Wanted, 100 a year: the inner holder of a small cable spring in a robot's wrist. Two flat cables, each 2 × 14, lie face to face in a coil and end at this part, which turns with the wrist by ±120°.

- It sits on the end of a hollow aluminium trunnion with a 24 bore and turns with it.
- Between the trunnion's end and the fixed floor of the coil's cup there is 15.
- The coil's innermost face comes down to a radius of 15.5.
- The cables must be led from the coil inward, then on through the trunnion's bore, and held so that no movement reaches the part beyond. The middle of neither cable may bend tighter than 6.
- Pull from the coil is a few newtons, at up to 180°/s.
- Dry, indoors, under a cover; it must not conduct.

The hard feature is a curved slot that takes both cables from the coil and turns them inward. Printed in PA12, that slot costs nothing extra, needs no mould for 100 a year, and the plastic insulates.

The slot is 4.2 wide, for two 2 mm cables, and bends at a middle radius of 8. The cables' own middles then bend at about 7 and 9. They are potted in it, so the coil's movement stops there.

Round the slot the hub is 30 across, just inside the coil's tightest turn, and 14.5 high, which leaves 0.5 to the cup's floor. Its 18 hole would pass the pair folded, √(14² + 4²) = 14.6, but the fold itself would miss the brief's least bend of 6. The cables leave the slot on edge, so only a fold at 45° turns them up whole into the bore. A cable that crosses a fold at 45° bends at twice the fold's radius. With the inner cable's middle at 6 the fold's radius there is 3, and the fold is 2 × (3 + 3) = 12 deep; beside a width of 14 the hole has only √(18² − 14²) = 11.3, which bends that middle at 2 × (11.3 / 2 − 3) = 5.3 at the most. A wider hole is no cure: the fold also carries the outer cable, at a radius of 5, further in by 5 × π / √2 = 11, and 14 + 11 = 25 is more than the trunnion's bore. So the cables must be changed before the part is made: their designer is asked to end both sheaths where the slot meets the hole. From there the single cores turn up at 6 or more and go on through the bore in an insulating sleeve. The hole has room for that: a core is less than 2 thick, so a turn at 6 takes at most 6 + 1 = 7 of the 17 from the slot's mouth to the far wall, and all the cores together, at most 2 × 2 × 14 = 56 mm², fill less than a quarter of its 254 mm². The model below shows the hub alone, without the cores or their sleeve.

A spigot, 23.9 across and 8 long, is glued into the trunnion's bore. With only a few newtons to hold, glue is enough, and screws would find no room.

The model, in build123d:

```python
"""Bend hub. It is glued into the trunnion. The flat cables are potted in its slot, which leads them in on a bend.
Their sheaths end at its hole, through which the single cores turn up into the trunnion."""

import math
from build123d import *

TRUNNION_BORE = 24
CHANNEL_DEEP = 20
BEND_FLAT = 2
BEND_RADII = (17.5, 32.5)
BEND_BEND = 8
BEND_FLOOR = 5
HUB_D, HUB_HOLE, HUB_SPIGOT, BEND_GRIP = 30, 18, 8, 6


def polar(r, *angles, at=(0, 0)):
    return [(at[0] + r * math.cos(math.radians(a)), at[1] + r * math.sin(math.radians(a))) for a in angles]


def chamfered(profile):
    """A half section's corners (diameter, z, chamfer if any) as points (radius, z)."""
    points, out = [Vector(p[0] / 2, p[1]) for p in profile], []
    for k, (corner, p) in enumerate(zip(profile, points)):
        near = (points[k - 1], points[(k + 1) % len(points)])
        out += [p + (q - p).normalized() * corner[2] for q in near] if len(corner) > 2 else [p]
    return [(p.X, p.Y) for p in out]


def half_section(profile, plane=Plane.XY):
    """The face that turns about the plane's z axis."""
    with BuildSketch(Plane(plane.location * Plane.XZ.location)) as section:
        Polygon(*chamfered(profile), align=None)
    return section.sketch


def turn(profile, plane=Plane.XY, mode=Mode.ADD):
    """Revolves a half section into the piece being built."""
    revolve(half_section(profile, plane), Axis(plane.origin, plane.z_dir), mode=mode)


def bent_slot(start, r, width, tail, pinch=0):
    """A flat cable's grip: from the start it runs toward -x, bends by r toward +y, and runs on straight. pinch: two ribs stand so far into the bend."""
    (x, y), half = start, width / 2
    with BuildSketch() as slot:
        with Locations((x, y + r)):
            Circle(r + half)
            Circle(r - half, mode=Mode.SUBTRACT)
            Rectangle(2 * r, 2 * r, align=(Align.MAX, Align.MAX), mode=Mode.INTERSECT)
        with Locations((x - r, y + r + tail / 2)):
            Rectangle(width, tail)
        if pinch:
            with Locations(*polar(r + half, 186, 204, at=(x, y + r))):
                Circle(pinch, mode=Mode.SUBTRACT)
    return slot.sketch


BEND_ROOM = CHANNEL_DEEP - BEND_FLOOR - 0.5  # the height of the hub and its slot: from the trunnion's end to 0.5 short of the cup's floor

with BuildPart() as hub:
    turn([(HUB_HOLE, -BEND_ROOM, 0.5), (HUB_D, -BEND_ROOM, 0.5), (HUB_D, 0), (TRUNNION_BORE - 0.1, 0), (TRUNNION_BORE - 0.1, HUB_SPIGOT, 0.5), (HUB_HOLE, HUB_SPIGOT, 1)])
    extrude(Rot(0, 0, 90) * bent_slot((BEND_GRIP, -BEND_RADII[0]), BEND_BEND, 2 * BEND_FLAT + 0.2, BEND_BEND), BEND_ROOM, dir=(0, 0, -1), mode=Mode.SUBTRACT)

result = hub.part
```
